Four signal lamps show people in the aisle what a driverless vehicle is doing. This is the window in front of each lamp.

- It sits in an opening of 116 x 23 mm with 3.5 mm corners, in a plastic panel 3 mm thick. The panel's face is curved to a radius of about 482 mm and leans back 2°.
- Behind it goes a self-adhesive LED strip, 100 x 14 mm and 3.9 mm thick, red and green. Single LEDs must not show.
- From outside, the lamp has to read as two narrow bands, one above the other, flush with the panel.
- It is fitted from behind and must not push out through the opening.
- Knocks from trolleys and wiping with a wet cloth are normal.
- Needed: 1,200 a year.

Opal polycarbonate spreads the light of the LEDs and takes knocks that would crack acrylic. At 1,200 a year the curved, stepped shape is best injection moulded.

The body fills the opening with 0.5 to 0.6 mm of clearance a side, and its face follows the panel's cone, so it sits flush. A flange 4 mm larger all round and 1.9 mm thick bonds to the panel's back and stops the lens from passing through.

The front wall is 2.5 mm thick. Behind it a pocket of about 111 x 18 mm takes the LED strip with room at every edge, and leaves side walls of 2 mm. The sides taper by 1 degree for release. A groove 1.2 mm wide and 0.6 mm deep along the middle of the face divides it into the two bands and leaves 1.9 mm of wall under it, so one moulding does for both.

The strip lies right against the front wall, and its LEDs may sit close under its own front, so only the wall's 2.5 mm is sure to lie over them. Opal plastic hides single LEDs only if they stand no further apart than they lie deep. The strip must therefore have its LEDs of each colour at most 2.5 mm apart, as chip-on-board strips can; light one behind a 2.5 mm opal sheet before the mould is cut.

The part in FreeCAD (millimetres):

```python
"""Lamp lens, drawn at its height and distance from the vehicle's middle: the origin lies on the floor under that middle, z is up and the lens faces +x. Each copy is turned about z to its lamp."""

import math
import FreeCAD as App
import Part
from FreeCAD import Vector

BODY_R = 487
BAND_TOP = 70
COVER_DRAFT = 2
WALL = 3.5
PANEL_T = 3
BOND = 0.1                                        # glue line
LAMP_Z = 101
LAMP = (116, 23, 3.5)


def sin(degrees):
    return math.sin(math.radians(degrees))


def cos(degrees):
    return math.cos(math.radians(degrees))


def tan(degrees):
    return math.tan(math.radians(degrees))


def outline(x, z, width, height, radius):
    """An upright rounded rectangle that faces +x, with its middle at (x, 0, z)."""
    arcs = []
    for side, up, start in ((1, 1, 0), (-1, 1, 90), (-1, -1, 180), (1, -1, 270)):
        middle = Vector(x, side * (width / 2 - radius), z + up * (height / 2 - radius))
        points = [middle + Vector(0, radius * cos(a), radius * sin(a)) for a in (start, start + 45, start + 90)]
        arcs.append((points, Part.Arc(*points).toShape()))
    edges = []
    for i, (points, arc) in enumerate(arcs):
        following = arcs[(i + 1) % 4][0]
        edges += [arc, Part.LineSegment(points[2], following[0]).toShape()]
    return Part.Wire(edges)


PANEL_FACE = WALL + BOND
PANEL_BACK = PANEL_FACE + PANEL_T
INSERT_T = 2.5


def drum(inset, slope=COVER_DRAFT):
    """A cone round the vehicle's upright axis, with a radius of BODY_R less inset at height BAND_TOP."""
    low, high = -30, 140
    r_low, r_high = [BODY_R - inset - h * tan(slope) for h in (low, high)]
    cone = Part.makeCone(r_low, r_high, high - low, Vector(0, 0, BAND_TOP + low))
    return cone.rotated(Vector(0, 0, 0), Vector(0, 0, 1), 180)    # seam away from the lens


def prism(size, z, grow=0, reach=(440, BODY_R + 10), taper=0):
    """A window's outline (width, height, corner radius) run through the panel from reach[0] to reach[1]; a taper narrows it that way."""
    width, height = size[0] + 2 * grow, size[1] + 2 * grow
    radius = max(size[2] + grow, 1)
    length = reach[1] - reach[0]
    start = outline(reach[0], z, width, height, radius)
    if not taper:
        return Part.Face(start).extrude(Vector(length, 0, 0))
    inward = length * tan(taper)
    end = outline(reach[1], z, width - 2 * inward, height - 2 * inward, radius - inward)
    return Part.makeLoft([start, end], True, True)


def layer(solid, outer, inner):
    """What a solid has between two cones."""
    return solid.common(outer).cut(inner)


piece = layer(prism(LAMP, LAMP_Z, 4), drum(PANEL_BACK + BOND), drum(PANEL_BACK + 2))
piece = piece.fuse(layer(prism(LAMP, LAMP_Z, -0.4, reach=(470, 490), taper=1), drum(PANEL_FACE), drum(PANEL_BACK + 1))).removeSplitter()
piece = piece.cut(layer(prism(LAMP, LAMP_Z, -2.4, reach=(470, 490), taper=1), drum(PANEL_FACE + INSERT_T), drum(12)))
bar = Part.makeBox(40, LAMP[0] + 2, 1.2, Vector(BODY_R - 20, -(LAMP[0] + 2) / 2, LAMP_Z - 0.6))
piece = piece.cut(layer(bar, drum(0), drum(PANEL_FACE + 0.6)))      # the groove that parts the two bands

result = piece.removeSplitter()
Part.show(result)
```
